- Carries the cable side of a robot's elbow joint; a reducer with its own bearing carries the other side and alone sets the position along the axis.
- Datum: the seat on the fixed cheek, counting inward. The cheek has a bore of 58 mm, is 6.5 mm thick, and has six M3 threads on a 66 mm circle. Outside, the seat lies in a recess of 74 mm diameter, 6 mm deep.
- The moving link holds a 40 x 52 x 7 bearing from 9 to 16 mm.
- The two cheeks are not bored in line, so their bores can be a few tenths apart.
- A cable bundle of about 10 mm passes through the middle and twists by 255°. A slit nylon bush, 33 x 31.4 x 21 mm, is glued into the axle's bore and keeps the cables off the steel. A key must also reach a clip screw inside.
- Load: up to about 1 kN in daily use, when the stretched arm is swung sideways at full torque; up to about 7 kN once if the arm hits its stop.
- 120 a year, dry room.

A tight spigot would force the bearing off the reducer's axis, because the cheeks aren't bored together. So the axle floats: its spigot is 57.4 mm in the 58 mm bore and the holes are 3.6 mm for M3. The bearing centres it, and then the screws are tightened. Their friction, 6 x 2.5 kN x 0.15 = 2.2 kN, is about twice the daily load. A stop blow can shift the axle within its 0.6 mm of play, after which it is centred again.

The journal is 39.97 mm, and its shoulder stops 0.5 mm short of the inner ring, so the axle doesn't fight the reducer along the axis.

The bore is 33 mm, which leaves a 3.5 mm wall under the bearing and plenty of room for bundle and key. Its outer edge has a 2.5 mm chamfer. C45 is turned from bar, with spigot, journal and bore in one chucking.

The model, in build123d:

```python
"""J3 stub axle."""

import math
from dataclasses import dataclass, replace
from build123d import *

LEAD_IN = 0.5
RETAINER = 0.03  # play of a bearing ring on its seat: the outer ring is glued into the link, the inner one stays dry and slides on the journal
FLOAT = 0.5  # end play of a support bearing on its axle: the reducer alone locates the link
PITCH = {2: 0.4, 2.5: 0.45, 3: 0.5, 4: 0.7, 5: 0.8, 6: 1, 10: 1.5}
ELBOW_CHEEK_IN = 37.5
ELBOW_HALF = 35
UP = (0, 0, 1)
DOWN = (0, 0, -1)
NEAR = (0, -1, 0)
FAR = (0, 1, 0)
BELOW = (Align.CENTER, Align.CENTER, Align.MAX)


def polar(r, degrees, about=(0, 0)):
    return about[0] + r * math.cos(math.radians(degrees)), about[1] + r * math.sin(math.radians(degrees))


def circle_of(pcd, count, z, start=0):
    return [(*polar(pcd / 2, start + 360 * k / count), z) for k in range(count)]


def at_y(points, y):
    return [(x, y, z) for x, z in points]


def facing(origin, way):
    return Location(Plane(origin, x_dir=(0, 1, 0) if abs(Vector(way).X) > 0.9 else (1, 0, 0), z_dir=way))


@dataclass(frozen=True)
class Holes:
    """Places on a face; way points out of it."""
    points: list
    way: tuple

    def moved(self, place):
        turn = Location((0, 0, 0), place.orientation)
        return replace(self, points=[tuple((place * Pos(p)).position) for p in self.points], way=tuple((turn * Pos(self.way)).position))

    def mirrored(self):
        return replace(self, points=[(x, -y, z) for x, y, z in self.points], way=(self.way[0], -self.way[1], self.way[2]))

    def places(self, below=0):
        return [Location(Plane(Vector(p) - Vector(self.way) * below, z_dir=self.way)) for p in self.points]


@dataclass(frozen=True)
class Screws(Holes):
    """Points are where the heads bear. grip: from there to the tapped face; sunk: depth of the counterbore; through: a wall tapped right through."""
    m: float
    length: float
    grip: float
    sunk: float = 0
    through: float = 0
    standard: str = "ISO4762"

    @property
    def thread(self):
        return self.through or round(self.length - self.grip + 1.5 * PITCH[self.m] + 0.1, 1)

    @property
    def drilled(self):
        return self.through or round(self.thread + 1.5 * PITCH[self.m] + 0.2, 1)


@dataclass(frozen=True)
class Bore(Holes):
    """Flat-bottomed round seats. A fit is finished to H7 and has a lead-in."""
    d: float
    depth: float
    fit: bool = False


def side_bore(centre, y0, y1, d, fit=False):
    """A seat across a link, from its mouth at y0 to its floor at y1."""
    return Bore(at_y([centre], y0), FAR if y0 > y1 else NEAR, d, abs(y1 - y0), fit)


@dataclass(frozen=True)
class Reducer:
    """A housed strain wave gear with its crossed roller bearing. z runs to the output; the flange seats on z = 0."""
    name: str
    ratio: int
    grams: tuple  # housing, output, input
    od: float
    flange: tuple  # from, to
    bolts: tuple  # circle, count, thread, length, grip
    rear: tuple  # diameter, z
    front: tuple
    out: tuple
    out_bolts: tuple  # as bolts; two spring pins of the same size stand among them
    cup: tuple  # the flexspline: pitch diameter, z of its mouth and of its bottom
    hub: tuple  # the input's end: diameter, z
    bore: float = 0
    hub_bolts: tuple = ()
    back_bolts: tuple = ()  # circle, angles, thread, length, grip
    spigot: float = 0  # centres a motor can
    tube_seat: float = 0  # in the output

    def flange_screws(self, through=0):
        pcd, count, m, length, grip = self.bolts
        way = 1 if self.flange[1] else -1
        return Screws(circle_of(pcd, count, way * grip), (0, 0, way), m, length, grip, max(self.flange[1] - self.flange[0] - grip, 0), through)

    def output_places(self, z, pins):
        pcd, count = self.out_bolts[:2]
        return [p for k, p in enumerate(circle_of(pcd, count + 2, z)) if (k % (count // 2 + 1) == 0) == pins]

    def output_screws(self, sunk=0):
        m, length, grip = self.out_bolts[2:]
        return Screws(self.output_places(self.out[1] + grip, False), UP, m, length, grip, sunk)

    def output_pins(self, sunk=0):
        """Their holes, through the link and on into the output."""
        m, length, grip = self.out_bolts[2:]
        return Bore(self.output_places(self.out[1] + grip + sunk, True), UP, m, sunk + length + 0.5)

    def hub_screws(self, sunk=0):
        pcd, count, m, length, grip = self.hub_bolts
        return Screws(circle_of(pcd, count, self.hub[1] - grip), DOWN, m, length, grip, sunk)

    def back_screws(self):
        pcd, angles, m, length, grip = self.back_bolts
        return Screws([(*polar(pcd / 2, a), self.rear[1] - grip) for a in angles], DOWN, m, length, grip)


R3 = Reducer("strain wave reducer, unit 20, 100 to 1, 40 N m, with crossed roller bearing and input shaft", 100, (300, 200, 150), 73, (-8, 0), (66, 12, 3, 10, 4),
             (58, -8), (58, 29), (50, 32), (38, 8, 5, 16, 8), (50.8, -6, 21), (14, -20))


@dataclass(frozen=True)
class Stub:
    """A hollow axle on the cable side. z runs into the link; the flange seats on z = 0, at y = seat."""
    flange: tuple
    bolts: tuple  # circle, count, thread, length
    spigot: float
    seat: float
    cheek: float  # y of the cheek's inner face
    link: float  # y of the link's side
    bearing: tuple
    bore: float
    play: float  # of its spigot
    hole: float  # of its screws

    def screws(self, through=0):
        pcd, count, m, length = self.bolts
        return Screws(circle_of(pcd, count, -self.flange[1], 180 / count), DOWN, m, length, self.flange[1], through=through)

    def place(self, centre):
        return facing((centre[0], self.seat, centre[1]), NEAR)

    def link_seats(self, floor, deeper=0):
        """The bearing's seat in the link, and the way through it to the heads of the output screws."""
        return [side_bore((0, 0), self.link, floor, self.bearing[1] - 3.5), side_bore((0, 0), self.link, self.link - self.bearing[2] - deeper, self.bearing[1] + RETAINER, True)]


J3_SEAT = 44
S3 = Stub((R3.od, 4), (66, 6, 3, 10), R3.front[0], J3_SEAT, ELBOW_CHEEK_IN, ELBOW_HALF, (40, 52, 7), 33, 0.6, 3.6)


def tapped(*groups):
    for group in groups:
        with Locations(group.places(group.grip)):
            Cylinder(group.m / 2, group.thread, align=BELOW, mode=Mode.SUBTRACT)
            if not group.through:
                Cylinder((group.m - PITCH[group.m]) / 2, group.drilled, align=BELOW, mode=Mode.SUBTRACT)


def bored(*seats):
    for seat in seats:
        with Locations(seat.places()):
            Cylinder(seat.d / 2, seat.depth, align=BELOW, mode=Mode.SUBTRACT)
            if seat.fit:
                Cone(seat.d / 2, seat.d / 2 + LEAD_IN, LEAD_IN, align=BELOW, mode=Mode.SUBTRACT)


def section(profile):
    """A turned piece's half section from (radius, z) corners; a third number chamfers that corner."""
    with BuildSketch(Plane.XZ) as half:
        Polygon(*[p[:2] for p in profile], align=None)
        for p in profile:
            if len(p) > 2:
                chamfer(half.vertices().sort_by_distance((p[0], p[1], 0))[0], p[2])
    return half.sketch


def ring_section(profile):
    """From the outside and the inside of a turned piece, both listed with z rising."""
    return section(profile[0] + profile[1][::-1])


def stub_profile(stub):
    (od, t), (d, outer, width) = stub.flange, stub.bearing
    cheek, link, spigot, shoulder = stub.seat - stub.cheek, stub.seat - stub.link, (stub.spigot - stub.play) / 2, d / 2 + 0.15 * (outer - d)
    journal = (d - RETAINER) / 2
    outside = [(od / 2, -t, 0.4), (od / 2, 0), (spigot, 0), (spigot, cheek, LEAD_IN), (shoulder, cheek), (shoulder, link - FLOAT), (journal, link - FLOAT), (journal, link + width, LEAD_IN)]
    return outside, [(stub.bore / 2, -t, 2.5), (stub.bore / 2, link + width, 0.8)]


def stub_holes(stub):
    return Bore(stub.screws().points, DOWN, stub.hole, stub.flange[1])


def stub_axle(stub, *more, threaded=()):
    with BuildPart() as axle:
        revolve(ring_section(stub_profile(stub)))
        bored(stub_holes(stub), *more)
        tapped(*threaded)
    return axle.part


result = stub_axle(S3)
```
